A 12 mm tether enters a flooded hull through a rubber grommet in the crown, and a split clamp just below takes tugs of up to 300 N, at up to 33° from upright, off its plug; the clamp needs a mount on the hull's frame. Heights are from the hull axis, on the grommet's centreline: the crown strap above has an inner radius of 239.8 mm, the grommet's lip under it is 84 across and reaches down to 234.8, and the clamp is a foot 24 high, centred at 176, with a flat 16.5 to starboard of the centreline, below a round bellmouth of 55 diameter from 188 to 254. Two M6 × 40 screws, 26 apart along the hull, pass through 33 mm of clamp from port, where a hand also reaches the plug. Five a year, for sea water.

The whole mount can be on the starboard side, which leaves port free for the hand. One flat plate does it: 8 mm of 316, laser cut and welded under the crown strap.

The clamp's foot lies against the plate. Two tapped holes take the screws, which have 7 mm of thread left after the clamp.

The bellmouth is wider than the foot and would run into the plate, so the plate is a U, open above height 188. The opening is 90 mm wide and passes the grommet's lip, which is 77 mm across at the plate, with 6 mm to each side. That leaves two legs of 20 × 8 mm. A 300 N tug at 33° to the side, at the top of the bellmouth, bends them with about 40 MPa, low for 316. The corners are rounded, 10 mm below and 8 mm in the opening.

CAD program (build123d, mm):

```python
"""Tether bracket. Welded under the crown strap, astride the grommet.

y is the height from the hull's axis; z points to starboard, from the clamp's flat at z = 0.
"""

import math
from build123d import *

HULL_R = 250
SKIN = 4  # painted 5052 sheet
SKIN_R = HULL_R - SKIN
FRAME_R = SKIN_R - 0.2  # room for the paint
STRAP_T = 6
STRAP_R = FRAME_R - STRAP_T
GRIP_L = 24
GRIP_T = 16.5
GRIP_Z = 176
GRIP_SCREW_X = 13
BELL_L = 66
BRACKET_L, BRACKET_T, BRACKET_NOTCH = 130, 8, 90


def under_strap(y):
    """The height of the crown strap's underside."""
    return math.sqrt(STRAP_R**2 - y**2)


BRACKET_TOP = under_strap(GRIP_T + BRACKET_T)

with BuildPart() as bracket:
    with BuildSketch() as outline:
        with Locations((0, GRIP_Z - GRIP_L / 2)):
            Rectangle(BRACKET_L, BRACKET_TOP - GRIP_Z + GRIP_L / 2, align=(Align.CENTER, Align.MIN))
        fillet(outline.vertices().group_by(Axis.Y)[0], 10)
        with Locations((0, GRIP_Z + GRIP_L / 2)):
            RectangleRounded(BRACKET_NOTCH, BELL_L, BRACKET_T, align=(Align.CENTER, Align.MIN), mode=Mode.SUBTRACT)
        with Locations((-GRIP_SCREW_X, GRIP_Z), (GRIP_SCREW_X, GRIP_Z)):
            Circle(6 / 2, mode=Mode.SUBTRACT)
    extrude(amount=BRACKET_T)

result = bracket.part
```
